- Clamps the outer rings of a ball screw's thrust bearings in their block. When the actuator pushes, they press on it with up to 5 kN.
- Datum: the block's rear face; distances run rearward.
- Block: 35 mm bore; the rear bearing's face lies 4 mm inside it, and bearing widths vary a little. Four M5 threads, 12 deep, on a 47 mm circle.
- A 20 x 30 x 5 lip seal must sit just behind the bearings to hold their grease. It runs on a sleeve on the screw.
- A 25 mm lock nut on the screw spans 6 to 14 mm, and must stay within a hook wrench's reach.
- A plate with a 60 mm bore, 20 thick, lies against the block and is centred by this part.
- 360 a year.

One turned piece clamps the rings, houses the seal and centres the plate. I use C45, blackened, because the bearings push straight against it.

A 34.95 mm spigot reaches into the bore and meets the outer ring while the 6 mm disc still stands 1 mm off the block. The screws therefore always clamp the bearings, even a narrow pair. Four M5 screws at 3 N m give about 3 kN each (3 / (0.2 × 0.005)), 12 kN against the 5 kN load.

The seal's 30 mm seat is bored from the bearing side and leaves the seal 1 mm clear of the bearing. Behind it a 27 mm bore passes the lock nut with 1 mm all round; 7 mm of the nut stays outside for the wrench. The disc's edge is 59.95 mm, to fit the plate's bore.

The model, in CadQuery:

```python
"""Bearing retainer. Z = 0 is the block's rear face, and Z runs forward into the block, so distances to the rear are negative."""

import math
import cadquery as cq

EDGE = 0.5


def circle(d, angles):
    return [(d / 2 * math.cos(math.radians(a)), d / 2 * math.sin(math.radians(a))) for a in angles]


BEARING_D = 35
Z_BEARING = 4
SEAL_D = 30
SEAL_W = 5
RETAINER_D, RETAINER_T, RETAINER_BORE, RETAINER_GAP = 60, 6, 27, 1  # the gap lets it clamp the outer rings of the narrowest pair
Z_RETAINER, Z_REAR_SEAL = -RETAINER_GAP - RETAINER_T, Z_BEARING - 1 - SEAL_W
RETAINER_SCREWS = circle(47, range(45, 360, 90))

retainer = (
    cq.Workplane("XY", origin=(0, 0, Z_RETAINER))
    .circle((RETAINER_D - 0.05) / 2)
    .extrude(RETAINER_T)
    .faces("<Z").edges().chamfer(EDGE)
    .faces(">Z").workplane()
    .circle((BEARING_D - 0.05) / 2)
    .extrude(Z_BEARING + RETAINER_GAP)
    .faces(">Z").edges().chamfer(EDGE)
)

retainer = (
    retainer
    .faces("<Z").workplane().hole(RETAINER_BORE)
    .faces(">Z").workplane().hole(SEAL_D, Z_BEARING - Z_REAR_SEAL)
    .faces("<Z").edges(cq.selectors.RadiusNthSelector(0)).chamfer(EDGE)
    .faces(">Z").edges(cq.selectors.RadiusNthSelector(0)).chamfer(0.3)
    .faces("<Z").workplane().pushPoints(RETAINER_SCREWS).hole(5.5)
)

result = retainer
```
